We need a small carrier for two cable sockets inside a robot's base. It stands behind the removable rear plate and comes out with it.

Datum: centre of the rear plate, x up, y sideways.
- Two M3 standoffs end at (−9.5, −28) and (8.5, −28); they are 5.5 mm hexagons.
- Socket bodies are 19 × 8.5 mm, centred at (−15.5, −20), and 28 × 8.5 mm, centred at (11, −20), long sides along x. They snap into a 2 mm panel. Their front collars are 1.4 mm larger each way.
- The whole must pass an opening that reaches from x −28.5 to 28.5.

Load is a hand pushing plugs in and pulling them out. Dry indoor air. 500 a year.

The sockets' snaps settle the thickness at 2 mm, so this is a flat blank of DC01 steel, laser cut and zinc plated. Nothing needs bending or tapping: screws pass through two 3.4 mm holes into the standoffs.

The openings are 0.2 mm larger than the socket bodies, 19.2 × 8.7 and 28.2 × 8.7 mm. That leaves 2.8 mm of steel between them, and 1.6 mm between the sockets' collars.

The plate is 55 mm long, which passes the 57 mm opening with 1 mm at each end and keeps 2.4 mm of steel outside the sockets. At 18 mm wide it holds sockets and screws side by side, with about 2 mm between screw holes and openings. The standoffs sit beside the sockets, close to the line of the plugging force, so the plate is hardly bent.

CAD program (FreeCAD, mm):

```python
"""Socket plate. Stands on two standoffs behind the rear plate, and comes out with it."""

import FreeCAD as App
import Part
from FreeCAD import Vector

CLEAR = {2: 2.4, 3: 3.4, 4: 4.5, 5: 5.5, 6: 6.6, 8: 9}
SOCKET_PLATE_L, SOCKET_PLATE_W, SOCKET_PLATE_T, SOCKET_PLATE_Y, SOCKET_POSTS = 55, 18, 2, -22.5, [(-9.5, -28), (8.5, -28)]  # carries the sockets of the cable unit
LOOM_SOCKETS, LOOM_Y = {"motor": (-15.5, 19), "signal": (11, 28)}, -20  # place and length
LOOM_W = 8.5
NOSE_PLAY = 0.2

plate = Part.makeBox(SOCKET_PLATE_L, SOCKET_PLATE_W, SOCKET_PLATE_T,
                     Vector(-SOCKET_PLATE_L / 2, SOCKET_PLATE_Y - SOCKET_PLATE_W / 2, 0))
plate = plate.makeFillet(2, [e for e in plate.Edges if e.BoundBox.ZLength > SOCKET_PLATE_T / 2])

cuts = []
for x, length in LOOM_SOCKETS.values():
    l, w = length + NOSE_PLAY, LOOM_W + NOSE_PLAY
    cuts.append(Part.makeBox(l, w, SOCKET_PLATE_T + 2, Vector(x - l / 2, LOOM_Y - w / 2, -1)))
for x, y in SOCKET_POSTS:
    cuts.append(Part.makeCylinder(CLEAR[3] / 2, SOCKET_PLATE_T + 2, Vector(x, y, -1)))

result = plate.cut(cuts)
Part.show(result)
```
